The front edge of a removable cargo floor needs a support on the tub's front wall, a vertical 4 mm steel plate. The support's top must lie 555 mm above the ground and fill the 660 mm between two side supports. Four M6 sealed blind nuts go into it, 90 and 250 mm each side of the centre line and 18 mm from the wall; each needs a 9 mm hole and grips 3 to 5.5 mm, and the floor rests on their 13 mm heads. Cable grommets in the wall reach up to 520.5 mm. At worst a 125 kg crate stands on this edge. Water lies on the floor above, and the drives are below. Yearly need: 300.

A standard steel angle has both faces that are needed, one to weld to the wall and one to carry the floor. It is sawn to 660 mm and drilled, with no bending. S355 welds to the hull without a change of filler.

The size is 30 x 30 x 5. The 5 mm leg lies inside the blind nuts' grip range. Strength doesn't set it: even if one nut's head takes the whole 1.23 kN, 13 mm from the upright leg, the load spreads at 45 degrees to 39 mm of the 5 mm leg and bends it at about 98 MPa, while S355 yields at 355. The upright leg ends at 525 mm, 4.5 above the grommets' rims. The 9 mm holes stand 18 mm from the heel, so each nut's body passes 8.5 mm clear of the upright leg. The ends are square and butt on the side supports, so the weld can run on unbroken and keep water out.

CAD program (FreeCAD, mm):

```python
"""Front ledge, drawn on its side: x across the tub from the centre line, y down from the top face (555 mm above the ground), z back from the wall.

The heel lies on the x axis; the leg toward +y lies on the wall, the one toward +z carries the floor.
"""

import FreeCAD as App
import Part
from FreeCAD import Vector

HULL_Y, SIDE_T = 365, 5  # outer face of the sides
INNER_Y = HULL_Y - SIDE_T
TAIL_X = -890
FRONT_X = 756
LEDGE_W = 30
LEDGE_T = 5
RIVET_HOLE = 9
FLOOR_L = 1642
FLOOR_X = TAIL_X + 2 + FLOOR_L / 2
FLOOR_END_SCREW, FLOOR_CROSS_Y = 805, (-250, -90, 90, 250)

FRONT_LEDGE_L = 2 * (INNER_Y - LEDGE_W)
length = FRONT_LEDGE_L
holes = [(y, FRONT_X - FLOOR_X - FLOOR_END_SCREW) for y in FLOOR_CROSS_Y]

corners = [(0, 0), (LEDGE_W, 0), (LEDGE_W, LEDGE_T), (LEDGE_T, LEDGE_T), (LEDGE_T, LEDGE_W), (0, LEDGE_W)]
outline = Part.makePolygon([Vector(-length / 2, y, z) for y, z in corners + corners[:1]])
angle = Part.Face(outline).extrude(Vector(length, 0, 0))
for x, z in holes:
    angle = angle.cut(Part.makeCylinder(RIVET_HOLE / 2, LEDGE_T + 2, Vector(x, -1, z), Vector(0, 1, 0)))

result = angle
Part.show(result)
```
